Body of a toilet-scrubbing head that a robot arm picks up; 50 a year. Origin: centre of its lower face, z up.

- Parking nest: seat 80.3 across, 4 high, then a cone to 88 over 5 mm. A 5 mm key pin at (0, -35) rises 38.7.
- Arm flange: axis at (0, -10), face at z 40, pilot 31.5. A bayonet plate, held by three M3 screws on a 20 mm circle (first at 30°), turns under a land 2.5 deep. A sprung 6 mm pin, 25 from the axis, stands 5 proud. It arrives 30° anticlockwise of the key pin's place, seen from above, and must drop in there once the head leaves the nest.
- Below: brush stem M20x1.5 on centre, 12 long, suction through it; spray nozzle M8 beside it.
- Hoses leave toward +y: suction M20x1.5, collar 26; water M8, collar 14. Hose fittings and nozzle seal by O-rings.

The brush is pushed 50 N sideways, 100 mm down. Water and detergent.

I turn an 80 mm blank of 6061-T6, then mill and drill it; the aluminium keeps the arm's load small and holds the threads. Left bare, it pits where water and detergent stand in its passages, and the crumbs can block the nozzle. So once it is machined I have the body anodised all over, passages too, 15 µm thick and sealed. The coat lasts only in detergent between pH 5 and 8, so the robot's manual must allow no other, and no acid descaler. The coat narrows the lock hole by only about 0.015 mm, to 6.035, and the 6 mm pin still drops in. The lowest 9 mm stay fully round for the nest's seat and cone.

Above that, one flat 27.5 mm from the centre takes both hose fittings. It is 58 mm wide, just enough for the two collars side by side with the water port at x 21.5. An 18.5 mm drilling up from the brush meets the suction port. The nozzle, at (21.5, 6), meets the water port the same way.

The spigot is 31.4 across and 2.6 high: the flange's land plus 0.1 of play, so the bayonet plate can turn.

The lock needs no moving part here. The sprung pin lands in a curved track 1.5 deep, which ends over a 6.05 mm through hole. In the nest the key pin fills that hole to 0.2 mm above the track's floor; lifted off, the hole is free and the pin drops. The hole leaves 2 mm of wall at the rim. Its mouth is widened to 8 to find the key pin, which leaves only 0.5 mm there.

The part in CadQuery (millimetres):

```python
"""Head body. Its spigot fits the pilot of the arm flange, ISO 9409-1-50-4-M6, and its lock hole takes the flange's sprung pin. Both ports lie in one milled flat.
Anodised all over, 0.015 thick, and sealed; the sizes are those before the coat."""

import cadquery as cq
from math import cos, radians, sin, tan


def ring_of(count, circle, start=0):
    """Evenly spaced spots on a circle of that diameter."""
    return [(circle / 2 * cos(radians(start + 360 * k / count)), circle / 2 * sin(radians(start + 360 * k / count))) for k in range(count)]


def shifted(spots, at):
    return [(x + at[0], y + at[1]) for x, y in spots]


PITCH = {2.5: 0.45, 3: 0.5, 4: 0.7, 5: 0.8, 6: 1, 8: 1.25, 20: 1.5}
LEAD_IN = 0.5
SHORT_THREAD = 7
BRUSH_THREAD = 20
HEAD_D, HEAD_H, HEAD_THREAD, HEAD_CHAMBER, SPIGOT_AT = 80, 40, 13, 33, (0, -10)
PORT_FACE = 27.5
PORT_FACE_Z = 9
PORT_Z = 24
NOZZLE_AT = (21.5, 6)
LOCK_TURN, TRACK_W, TRACK_DEPTH, LOCK_HOLE, LOCK_MOUTH = 32, 6.2, 1.5, 6.05, 8
TOOL_CIRCLE = 50
TOOL_PILOT = 31.5
BAYONET_LAND = 2.5
BAYONET_PLAY = 0.1


def level(z, up=1):
    return cq.Plane(origin=(0, 0, z), xDir=(1, 0, 0), normal=(0, 0, up))


def threaded(on, spots, screw, depth, drilled, angle):
    """Cutters for threaded holes, each with a deeper core and a drill tip of that angle."""
    r, core = screw / 2, (screw - PITCH[screw]) / 2
    cutter = (
        cq.Workplane("XZ")
        .polyline([(0, -drilled - drill_tip(2 * core, angle)), (core, -drilled), (core, -depth), (r, -depth), (r, 0.1), (0, 0.1)])
        .close()
        .revolve(360, (0, 0), (0, 1))
        .val()
    )
    return cq.Workplane(on).pushPoints(spots).eachpoint(lambda loc: cutter.moved(loc), useLocalCoordinates=True)


def tapped(on, spots, screw, depth):
    """Blind threads, drilled two pitches deeper."""
    return threaded(on, spots, screw, depth, depth + 2 * PITCH[screw], 140)


def drill_tip(d, angle):
    return d / 2 / tan(radians(angle / 2))


SPIGOT_TOP = HEAD_H + BAYONET_LAND + BAYONET_PLAY
LOCK_SPOT, LUG_SCREWS, LUG_THREAD = shifted(ring_of(1, TOOL_CIRCLE, 270), SPIGOT_AT), ring_of(3, 20, 30), 6
PORTS = cq.Plane(origin=(0, PORT_FACE, PORT_Z), xDir=(1, 0, 0), normal=(0, 1, 0))
HEAD_PORTS = [  # face, spot, thread, its depth, the drill's depth
    (level(0, -1), (0, 0), BRUSH_THREAD, HEAD_THREAD, HEAD_CHAMBER),
    (PORTS, (0, 0), BRUSH_THREAD, HEAD_THREAD, PORT_FACE - 4),
    (level(0, -1), (NOZZLE_AT[0], -NOZZLE_AT[1]), 8, SHORT_THREAD, PORT_Z + 4),
    (PORTS, (NOZZLE_AT[0], 0), 8, SHORT_THREAD, PORT_FACE - NOZZLE_AT[1] + 1),
]
SPIGOT_D = TOOL_PILOT - 0.1


def lock_track():
    """The curved slot about the spigot's axis, sunk from the top of the head."""
    inner, outer = TOOL_CIRCLE - TRACK_W, TOOL_CIRCLE + TRACK_W
    start, middle, end = 270, 270 + LOCK_TURN / 2, 270 + LOCK_TURN

    def spot(circle, angle):
        return ring_of(1, circle, angle)[0]

    return (
        cq.Workplane("XY", origin=(*SPIGOT_AT, HEAD_H))
        .moveTo(*spot(inner, start))
        .threePointArc(spot(inner, middle), spot(inner, end))
        .tangentArcPoint(spot(outer, end), relative=False)
        .threePointArc(spot(outer, middle), spot(outer, start))
        .tangentArcPoint(spot(inner, start), relative=False)
        .close()
        .extrude(-TRACK_DEPTH)
    )


spigot = (
    cq.Workplane("XY", origin=(*SPIGOT_AT, HEAD_H))
    .circle(SPIGOT_D / 2)
    .extrude(SPIGOT_TOP - HEAD_H)
    .faces(">Z")
    .edges()
    .chamfer(LEAD_IN)
)
port_flat = cq.Workplane("XY", origin=(0, PORT_FACE, PORT_FACE_Z)).box(HEAD_D, HEAD_D / 2, HEAD_H, centered=(True, False, False))

body = (
    cq.Workplane("XY")
    .circle(HEAD_D / 2)
    .extrude(HEAD_H)
    .faces("<Z")
    .edges()
    .chamfer(LEAD_IN)
    .union(spigot)
    .cut(port_flat)
    .cut(lock_track())
)
body = (
    body.copyWorkplane(cq.Workplane(level(0, -1)))
    .pushPoints([(x, -y) for x, y in LOCK_SPOT])
    .cskHole(LOCK_HOLE, LOCK_MOUTH, 90)
)
for face, spot, size, depth, drilled in HEAD_PORTS:
    body = body.cut(threaded(face, [spot], size, depth, drilled, 118))
body = body.cut(tapped(level(SPIGOT_TOP), shifted(LUG_SCREWS, SPIGOT_AT), 3, LUG_THREAD))

result = body
```
